This board carries and wires the parts behind a chiller's operator panel. Millimetres from its middle, x right, y up; room 165x115 about (0,2.5).

- M3 screws: (±70,45), (±70,-40)
- Display posts, 2.3 round: 82x55 pattern about (-18.5,5.5)
- Ribbon header, 0.64 square pins: 20x2 at 2.54 about (-36,44)
- Display pins, 0.64 square: 16 at 2.54 about (-32.95,33)
- Switches, 0.7x0.3 legs on 6.5x4.5: (0.8,-37.2); x -55.9, -23.1, 53.7 at y -30.7, -43.7
- Lamps, 0.5 square leads 2.54 apart: x 53.7, y 23.5, 9.7, -1.8, -13.3
- Fuse, 0.8 round: (-68.3,-0.3), (-68.3,-24.3); test point (-68.3,10.5)
- Resistor, 0.5 round: (3.92,42.7), (14.08,42.7)
- Trimmer, 0.5 round: (20.96,41.56), (23.5,44.1), (26.04,41.56)
- Buzzer, 0.6 round: (39.3,36.5), (39.3,44.1)

A 10 N key press may bend it 1.5 mm. Air 0 to 50 °C; 2,000 yearly.

Stiffness sets the thickness. Between screws 140 mm apart, a 100 mm wide, 1.6 mm FR4 board bends 10 x 140³ / (48 x 22,000 x 34.1) = 0.8 mm with its full width working. Keys near the lower edge will bend it more, so this needs a test, but 1.2 mm board would already reach 1.8 mm.

The outline is 150 x 100 mm. It leaves 5 mm outside the screw centres at the sides and top, and 10 mm below, where the lower switches need room.

The board is drilled, plated and routed, and each component hole follows its lead. Round leads get 0.3 mm: 0.8 mm holes for resistor and trimmer, 0.9 for the buzzer, 1.1 for the fuse. A 0.64 mm square pin measures 0.91 mm across its corners, so it gets 1.0 mm, as do the switch legs. Lamp leads, 0.71 mm across corners, get 0.9 mm. The posts have 2.5 mm holes, close enough to place them and open enough for solder. M3 screws pass through 3.5 mm.

The model, in CadQuery:

```python
"""Carrier board."""

import cadquery as cq

BOARD_L, BOARD_W, BOARD_T = 150, 100, 1.6
MOUNT_AT, MOUNT_SPAN, MOUNT_D = (0, 2.5), (140, 85), 3.5  # for the chiller's M3 screws
TEST_AT = (-68.3, 10.5)  # supply test pad
PITCH = 2.54
POST_HOLE, POST_PAD = 2.5, 4  # plated, for the display posts
LAMPS = [(53.7, y) for y in (23.5, 9.7, -1.8, -13.3)]
LCD_AT = (-18.5, 5.5)
LCD_SPAN = (82, 55)
LCD_PINS = 16
LCD_ROW_X = -14.45
KEY_ROWS = (-30.7, -43.7)
KEYS = [(0.8, sum(KEY_ROWS) / 2)] + [(x, y) for x in (-23.1, -55.9, LAMPS[0][0]) for y in KEY_ROWS]
LEG_SPAN = (6.5, 4.5)
HEADER_AT = (-36, 44)
HEADER_COLUMNS = 20
BUZZER_AT = (39.3, 40.3)
BUZZER_SPAN = 7.6
TRIMMER_AT = (23.5, 44.1)
FUSE_AT = (TEST_AT[0], -12.3)
FUSE_SPAN = 24
RESISTOR_AT = (9, 42.7)
RESISTOR_SPAN = 4 * PITCH


def grid(at, dx, dy, nx, ny):
    """Points about a middle, column by column from the upper left."""
    return [(at[0] + (i - (nx - 1) / 2) * dx, at[1] - (j - (ny - 1) / 2) * dy) for i in range(nx) for j in range(ny)]


STRIP_AT = (LCD_AT[0] + LCD_ROW_X, LCD_AT[1] + LCD_SPAN[1] / 2)
TRIMMER_PINS = [(-PITCH, -PITCH), (0, 0), (PITCH, -PITCH)]
POSTS = grid(LCD_AT, *LCD_SPAN, 2, 2)
HOLES = {  # of the carrier board: places, drill, pad
    "H1": (grid(MOUNT_AT, *MOUNT_SPAN, 2, 2), MOUNT_D, MOUNT_D),
    "H2": (POSTS, POST_HOLE, POST_PAD),
    "CN1": (grid(HEADER_AT, PITCH, PITCH, HEADER_COLUMNS, 2), 1, 1.6),
    "A1": (grid(STRIP_AT, PITCH, 0, LCD_PINS, 1), 1, 1.7),
    "F1": (grid(FUSE_AT, 0, FUSE_SPAN, 1, 2), 1.1, 2.8),
    "TP1": ([TEST_AT], 1.1, 2.8),
    "R1": (grid(RESISTOR_AT, RESISTOR_SPAN, 0, 2, 1), 0.8, 1.6),
    "RV1": ([(TRIMMER_AT[0] + x, TRIMMER_AT[1] + y) for x, y in TRIMMER_PINS], 0.8, 1.6),
    "BZ1": (grid(BUZZER_AT, 0, BUZZER_SPAN, 1, 2)[::-1], 0.9, 1.8),
    **{f"D{n}": (grid(at, PITCH, 0, 2, 1)[::-1], 0.9, 1.6) for n, at in enumerate(LAMPS, 1)},
    **{f"SW{n}": (grid(at, *LEG_SPAN, 2, 2), 1, 1.9) for n, at in enumerate(KEYS, 1)},
}

board = cq.Workplane("XY").rect(BOARD_L, BOARD_W)
for places, drill, _ in HOLES.values():
    board = board.pushPoints(places).circle(drill / 2)
board = board.extrude(BOARD_T)

result = board
```
